Between the drive bay and the battery bay of a low tugger stands a cross wall that stiffens the welded body and carries electronics on its rear face. Heights are from the floor, x from the centre line. The flanks' inside faces are at x = ±201, the deck's underside at 337, the body's lower edge at 44. Square 20 mm bars run through both top corners. A 3 mm battery floor, top at 57, butts against the rear; bearers 10 mm thick, from 253 to 263 and x = 171 to 201, butt against the front and bring up to 400 N each. Two servo drivers take M4 screws at ±68 by ±38 about (±90, 170), and a resistor at (±58, 316). Cables need 40 mm grommets at x = ±45 and ±140, height 278. A fan in the rear bay draws its air through this wall, under the drivers. 300 a year, indoors.

Ten M4 screws hold the electronics, and their threads choose the sheet: 4 mm S235 is one diameter thick, so the holes are simply tapped. The wall is laser-cut flat, 401.8 mm wide and 293 mm high, with 0.1 mm of room to each flank.

It locates its neighbours before welding. Two slots take 30 mm tabs of the battery floor, two more take 16 mm tabs of the bearers, each with 0.2 mm of play, and the top corners are notched 20.1 mm wide for the bars. Tabs and welds then carry the bearers' 400 N into the full height of the sheet.

For cooling I cut ten slots of 50 × 8 mm in two rows between heights 76 and 100, just below the drivers, so air enters at their foot; together they open about 3900 mm². Four 40 mm holes take the grommets. The sheet is too large to tumble in a small drum, so its top and bottom edges and the air slots get a 0.2 mm break by brush.

CAD program (CadQuery, mm):

```python
"""Mid bulkhead, drawn lying flat: x from the centre line, y is the height above the floor, z runs forward from the rear face."""

import cadquery as cq

HALF_W = 204
SKIRT, DECK, WALL = 44, 340, 3
INNER = HALF_W - WALL
SLIP, FIT, TAB_W = 0.1, 0.2, 30  # the inner plates' gap to the shell, their play in their slots and their tabs
INSIDE = INNER - SLIP
EDGE_BREAK = 0.2  # brushed on the cut edges that a hand meets, where a sheet is too large to tumble
UNDER_DECK = DECK - WALL
TAPPED_T = 4  # sheet that takes M4 screws is one diameter thick
LEDGE = 20
BAY_Z = 57
BEARER_T = 10
STRINGER_X = (171, INSIDE)
BEARER_TAB = 16
WAY_X, MOTOR_WAY_X = 140, 45  # cable ways through the bulkheads
WAY_Z, WAY_D = 278, 40
INLET, INLET_PITCH, INLET_Z = (50, 8), (70, 16), 88  # air slots in the mid bulkhead
DRIVERS, DRIVER_SCREWS = [(-90, 170), (90, 170)], [(x, y) for x in (-68, 68) for y in (-38, 38)]
RESISTOR_Z, RESISTOR_SCREWS = 316, [(-58, 0), (58, 0)]
BRIDGE_Z = 241
BRIDGE_T = 12
BRIDGE_TOP = BRIDGE_Z + BRIDGE_T


def about(centres, pattern):
    return [(c[0] + x, c[1] + y) for c in centres for x, y in pattern]


FLOOR_TABS = (-100, 100)
STRINGER_TAB = sum(STRINGER_X) / 2 - 2
STRINGER_SLOTS = [(s * STRINGER_TAB, BRIDGE_TOP + BEARER_T / 2) for s in (-1, 1)]
FLOOR_SLOTS = [(x, BAY_Z - WALL / 2) for x in FLOOR_TABS]

MID_TAPS = about(DRIVERS, DRIVER_SCREWS) + about([(0, RESISTOR_Z)], RESISTOR_SCREWS)

NOTCH_X, NOTCH_Y = INNER - LEDGE - FIT, UNDER_DECK - LEDGE
OUTLINE = [
    (-INSIDE, SKIRT),
    (INSIDE, SKIRT),
    (INSIDE, NOTCH_Y),
    (NOTCH_X, NOTCH_Y),
    (NOTCH_X, UNDER_DECK),
    (-NOTCH_X, UNDER_DECK),
    (-NOTCH_X, NOTCH_Y),
    (-INSIDE, NOTCH_Y),
]

plate = (
    cq.Workplane("XY")
    .polyline(OUTLINE)
    .close()
    .pushPoints(STRINGER_SLOTS)
    .rect(BEARER_TAB + FIT, BEARER_T + FIT)
    .pushPoints(FLOOR_SLOTS)
    .rect(TAB_W + FIT, WALL + FIT)
    .pushPoints([(s * x, WAY_Z) for s in (-1, 1) for x in (WAY_X, MOTOR_WAY_X)])
    .circle(WAY_D / 2)
    .pushPoints(MID_TAPS)
    .circle(4 / 2)
    .center(0, INLET_Z)
    .rarray(*INLET_PITCH, 5, 2)
    .slot2D(*INLET)
    .extrude(TAPPED_T)
)

# the top and bottom edges and the air slots, on both broad sides
result = (
    plate.faces("<Z or >Z")
    .edges()
    .filter(lambda e: abs(e.Center().x) < SLIP or abs(e.Center().y - INLET_Z) < INLET_PITCH[1])
    .chamfer(EDGE_BREAK)
)
```
